Two of these pins join a sorting robot's body to the rocker that carries its drive wheels, so 1,800 are needed a year. Each passes a fork with 10 mm bores, 30 mm over its outer faces and 14.4 mm between its ears, and between the ears an arm with two plain plastic bushes of 10 mm bore, each 6 mm long. It goes in from the fork's inner side, and a turning tyre runs 5 mm beyond the outer face; the arm swings 2.65° each way, the pin carries 155 N at rest and perhaps 500 N in knocks, and the floor's spray reaches it.

Spray and plastic bushes call for a smooth pin that doesn't rust, so I turn it from 303 stainless bar.

At 500 N, taken as a point load over the 22 mm between the ears' middles, the bending moment is 2.8 N m. On a 10 mm pin that is about 28 MPa, so strength is no concern. The bushes see 500/(10 x 12) = 4 MPa. The shank is 9.96 mm and slides in by hand.

A 14 mm head, 2 mm thick, stops it at the inner face. An E-clip in an 8 mm groove holds it at the outer one, and comes off without special tools. The groove begins 0.1 mm beyond the fork, where the pin carries no bending. The end stands out by 3.1 mm, which leaves 1.9 mm to the tyre.

The part in build123d (millimetres):

```python
"""Pivot pin."""

from math import hypot
from build123d import *

LEAD_IN = 0.5
PIVOT_D = 10
BRACKET_L = 30
PIN_HEAD, PIN_TAIL, PIN_PLAY, E_GROOVE_D, E_GROOVE_W = (14, 2), 3, 0.1, 8, 1.1  # DIN 6799, 8


def chamfered(points):
    """Corners (r, z), or (r, z, chamfer), as a plain list of points."""
    out = []
    for before, (r, z, *size), after in zip(points[-1:] + points, points, points[1:] + points[:1]):
        for other in (before, after) if size else ():
            length = hypot(other[0] - r, other[1] - z)
            out.append((r + (other[0] - r) * size[0] / length, z + (other[1] - z) * size[0] / length))
        if not size:
            out.append((r, z))
    return out


def half_section(points):
    """The half section of a turned piece about z."""
    with BuildSketch(Plane.XZ) as section:
        with BuildLine():
            Polyline(chamfered(points), close=True)
        make_face()
    return section.sketch


def pivot_pin_section():
    """z = 0 is under its head."""
    r, end, groove = PIVOT_D / 2 - 0.02, -BRACKET_L - PIN_PLAY - PIN_TAIL, -BRACKET_L - PIN_PLAY
    return [(0, end), (r, end, LEAD_IN), (r, groove - E_GROOVE_W), (E_GROOVE_D / 2, groove - E_GROOVE_W), (E_GROOVE_D / 2, groove), (r, groove),
            (r, 0), (PIN_HEAD[0] / 2, 0), (PIN_HEAD[0] / 2, PIN_HEAD[1], 0.3), (0, PIN_HEAD[1])]


with BuildPart() as pin:
    revolve(half_section(pivot_pin_section()), Axis.Z)

result = pin.part
```
